A sprue gripper's two jaws swing in this frame, which is screwed to the front of an air cylinder 42 mm wide and 22 mm thick and mustn't stand out beyond it. From the middle of its rear face, two M5 screws enter at 15.75 mm either side; a guide bush of 15 mm seat diameter runs from 0 to 25 mm ahead, and a 12.9 mm wedge slides through it to 49 mm, its last 6 mm a tongue only 4.5 mm thick; the jaws, 11.5 mm thick over their bearings, turn on rivets 5.25 mm either side and 47.5 mm ahead, with a 4 mm shank and a 3 mm tail, and each jaw's spring pushes a leg forward about 16 mm off the axis, 48.5 mm ahead. The jaws go in from the front, a stuck sprue pulls 100 N across their tips 89 mm ahead, and 4,000 frames are needed a year.

At 4,000 a year, a hollow frame with windows suits die casting in A380. The outside has 1.5 degrees of draft from a parting at mid-thickness, and the side windows and the mouth narrow inward so that slides can draw out.

The frame is 39.2 x 17 x 54.3 mm. Only the working faces and the holes are machined. The jaw room is milled 11.9 mm high, which gives the jaws 0.4 mm of float and leaves cheeks of 2.55 mm. A 13.5 mm bore clears the wedge and thins them locally to 1.75 mm, and the bush's seat leaves 1 mm above and below it.

A rear wall of 5.5 mm takes the M5 threads, and a cross wall from 20.5 to 25 mm holds the bush's far end. The front corner posts start at 48.6 mm and catch the spring legs. At the tips, 100 N puts 100 x 88.7 / 8.5 / 2 = 522 N on each screw.

Four 4.5 mm holes also pass through both faces on a 26 x 15.5 mm pattern.

CAD program (build123d, mm):

```python
"""Block frame."""

from math import radians, tan
from build123d import *

EDGE = 0.3                      # broken edges and lead-ins
M5 = 5
FRAME_L, FRAME_W, FRAME_T = 54.3, 39.2, 17
FRAME_CORNER, FRAME_ROUND, WINDOW_R, DRAFT, REAR_STOCK = 4, 0.7, 0.8, 1.5, 0.6
REAR_WALL, CROSS_WALL, POST = 5.5, (20.5, 25), 48.6
WINDOW_H = 11.5
MOUTH_W, MOUTH_H = 31.5, 12
SEAT_W, SEAT_H, SEAT_R, SEAT_DEPTH = 31, 11.9, 5.1, 28      # milled room for the jaws
WEDGE_WAY_D, WEDGE_WAY_DEPTH = 13.5, 44                     # keeps the cheeks clear of the wedge
FACE_HOLE_D, FACE_HOLE_SINK, FACE_HOLE_STEP = 4.5, 5.5, 15.5
BLOCK_HOLES = (13, 13.2)
BLOCK_SCREW_X = 15.75           # half the spacing of the two M5 screws
PIVOT_X, PIVOT_Y = 5.25, -47.5
PIVOT_D = 4
RIVET_TAIL_D = 3
RIVET_LEAD_D = 3.3
BUSH_D = 15
BUSH_L = CROSS_WALL[1]
BUSH_SEAT_DEPTH = BUSH_L + 1
LOWER_CHEEK = (FRAME_T - SEAT_H) / 2


def drafted_window(plane, width, height, depth, beyond):
    """What a slide forms: width by height on the plane, narrowing inward over depth."""
    wires = []
    for at in (beyond, -depth):
        grow = 2 * at * tan(radians(DRAFT))
        outline = Face.make_rect(width + grow, height + grow, plane.offset(at))
        wires.append(outline.fillet_2d(WINDOW_R, outline.vertices()).outer_wire())
    return Solid.make_loft(wires, ruled=True)


def side_windows(side, beyond=1):
    return [drafted_window(Plane((side * FRAME_W / 2, -(a + b) / 2, 0), x_dir=(0, 1, 0), z_dir=(side, 0, 0)), b - a, WINDOW_H, FRAME_W / 2, beyond)
            for a, b in ((REAR_WALL, CROSS_WALL[0]), (CROSS_WALL[1], POST))]


def mouth(beyond=1):
    return drafted_window(Plane.XZ.offset(FRAME_L), MOUTH_W, MOUTH_H, FRAME_L - POST + 1.5, beyond)


def frame_outside():
    """The casting's outside, drafted from the parting at z = 0, with stock on the rear face."""
    with BuildPart() as outside:
        with BuildSketch() as plan:
            with Locations((0, REAR_STOCK)):
                Rectangle(FRAME_W, FRAME_L + REAR_STOCK, align=(Align.CENTER, Align.MAX))
            fillet(plan.vertices().group_by(Axis.Y)[0], FRAME_CORNER)
        extrude(amount=FRAME_T / 2, taper=DRAFT)
        fillet(outside.edges().group_by(Axis.Z)[-1].sort_by(Axis.Y)[:-1], FRAME_ROUND)
        mirror(about=Plane.XY)
    return outside.part


def face_holes(pattern):
    x, first = pattern
    return [(side * x, -first - row * FACE_HOLE_STEP) for side in (-1, 1) for row in (0, 1)]


pattern = BLOCK_HOLES
screw = M5
screw_x = BLOCK_SCREW_X

outside = frame_outside()
with BuildPart() as part:
    add(outside)
    split(bisect_by=Plane.XZ)
    add([*side_windows(-1), *side_windows(1), mouth()], mode=Mode.SUBTRACT)
    with BuildSketch(Plane.XZ.offset(FRAME_L)):
        RectangleRounded(SEAT_W, SEAT_H, SEAT_R)
    extrude(amount=-SEAT_DEPTH, mode=Mode.SUBTRACT)
    with Locations(Rot(-90, 0, 0)):
        CounterSinkHole(BUSH_D / 2, BUSH_D / 2 + EDGE, BUSH_SEAT_DEPTH, 90)
        Hole(WEDGE_WAY_D / 2, WEDGE_WAY_DEPTH)
        with Locations((-screw_x, 0), (screw_x, 0)):
            CounterSinkHole(screw / 2, screw / 2 + EDGE, REAR_WALL + 2, 90)
    for face in (Pos(0, 0, FRAME_T / 2), Pos(0, 0, -FRAME_T / 2) * Rot(0, 180, 0)):
        with Locations(face), Locations(*face_holes(pattern)):
            CounterSinkHole(FACE_HOLE_D / 2, FACE_HOLE_SINK / 2, FRAME_T / 2, 90)
    with Locations((-PIVOT_X, PIVOT_Y), (PIVOT_X, PIVOT_Y)):
        with Locations((0, 0, FRAME_T / 2)):
            CounterSinkHole(PIVOT_D / 2, PIVOT_D / 2 + EDGE, FRAME_T / 2, 90)
        with Locations((0, 0, -SEAT_H / 2)):
            CounterSinkHole(RIVET_TAIL_D / 2, RIVET_LEAD_D / 2, LOWER_CHEEK + 1, 118)

result = part.part
```
